Behind a tow tractor's sloping tail panel lie the lamp plugs and a junction box. Technicians reach them through an opening, which this part closes. 150 a year.

- Opening: 740 × 80 mm, corners rounded to 25, in flat 6 mm steel that can be tapped.
- From the opening's centre, the panel is free for 455 mm to each side, where the lamps begin; 88 mm up, where it bends; and 77 mm down, where a bracket stands.
- It must shed rain and spray. What lies behind is sealed in itself.
- Load: a knee or a suitcase, no more.
- It must come off with one common hand tool, and survive years of salt.

The electrics are sealed already, so the cover only has to throw water off. A flat plate that overlaps the opening by 30 mm all round does this without a gasket. That makes it 800 × 140 mm, inside the lamps, the bend and the bracket, which it clears by 7 mm.

I laser-cut it from 3 mm S235 and paint it. At this size, 3 mm lies flat by itself and doesn't drum, so it needs no folded edge.

Six 6.6 mm holes take M6 screws into threads in the panel: three along each long side, 360 mm apart and 15 mm outside the opening's edge. The short span of 110 mm between the rows keeps the plate stiff against a knee. The corners are rounded to 20 mm, so they don't catch on clothing or lift the paint.

The part in CadQuery (millimetres):

```python
"""Tail cover."""

import cadquery as cq

CLEARANCE = {3: 3.4, 6: 6.6, 8: 9, 10: 11, 12: 13.5, 16: 17.5, 20: 22}
HATCH_LAP = 30
HATCH_T = 3
TAIL_HATCH = (740, 80)


def cover_screws(opening):
    return [(k * (opening[0] / 2 - 10), s * (opening[1] + HATCH_LAP) / 2) for k in (-1, 0, 1) for s in (-1, 1)]


def cover(opening):
    return (
        cq.Workplane("XY")
        .rect(opening[0] + 2 * HATCH_LAP, opening[1] + 2 * HATCH_LAP)
        .extrude(HATCH_T)
        .edges("|Z")
        .fillet(20)
        .pushPoints(cover_screws(opening))
        .circle(CLEARANCE[6] / 2)
        .cutThruAll()
    )


def make_tail_cover():
    return cover(TAIL_HATCH)


result = make_tail_cover()
```
